- Job: the foot of a hand-operated bench tool of about 1.4 kg. It keeps the tool from sliding and protects the bench.
- Mates with the flat underside of a 210 x 210 mm aluminium base plate, which it covers.
- Datum: the plate's centre. Four button-head screws sit in 8.5 mm counterbores at x = ±97.5, y = -8 and 18.5. Their heads lie below the plate's face and must stay reachable with a key.
- Load: the tool's weight, a hand pressing down on the work, and up to 20 N of sideways pull.
- Environment: 10 to 40 °C, glass chips, traces of grease, wiping with alcohol.
- Must not show beyond the plate's edge.
- 300 a year.

The pad needs grip, a flat seat and access to four screws. A sheet of NBR rubber does all three and tolerates grease. One cut through flat sheet gives the whole shape, so there is nothing to mould.

The weight alone does not give enough grip. At a friction of about 0.6 on a clean, dry bench, the tool's 14 N holds only about 8 N of sideways pull. The full 20 N takes 33 N on the pad, so the hand on the work must press down with about 20 N. Without it the tool slides.

It is 208 mm square, which leaves 1 mm of plate showing all round, so a slightly crooked bond does not overhang. The corners have a 2 mm radius, because sharp rubber corners lift first.

The thickness is 2 mm. The weight spread over this area is only about 0.3 kPa, so the tool does not sink or rock on it.

Four 9 mm holes lie over the 8.5 mm counterbores. The 0.25 mm margin all round lets the screws come out without peeling the pad. Outside each hole 2 mm of rubber is left to the edge, enough for a part that is bonded over its whole face.

The model, in build123d:

```python
"""Pad."""

from build123d import *

BASE = 210
PAD, PAD_T, PAD_CORNER = 208, 2, 2
PAD_HOLE = 9  # lets the key reach the foot screws
UPRIGHT_T = 15
INNER_X = BASE / 2 - UPRIGHT_T
FOOT_X, FOOT_YS = INNER_X + UPRIGHT_T / 2, (-8, 18.5)  # screws from below
FOOT_HOLES = [(side * FOOT_X, y) for side in (-1, 1) for y in FOOT_YS]

with BuildPart() as pad:
    with BuildSketch():
        RectangleRounded(PAD, PAD, PAD_CORNER)
        with Locations(*FOOT_HOLES):
            Circle(PAD_HOLE / 2, mode=Mode.SUBTRACT)
    extrude(amount=PAD_T)

result = pad.part
```
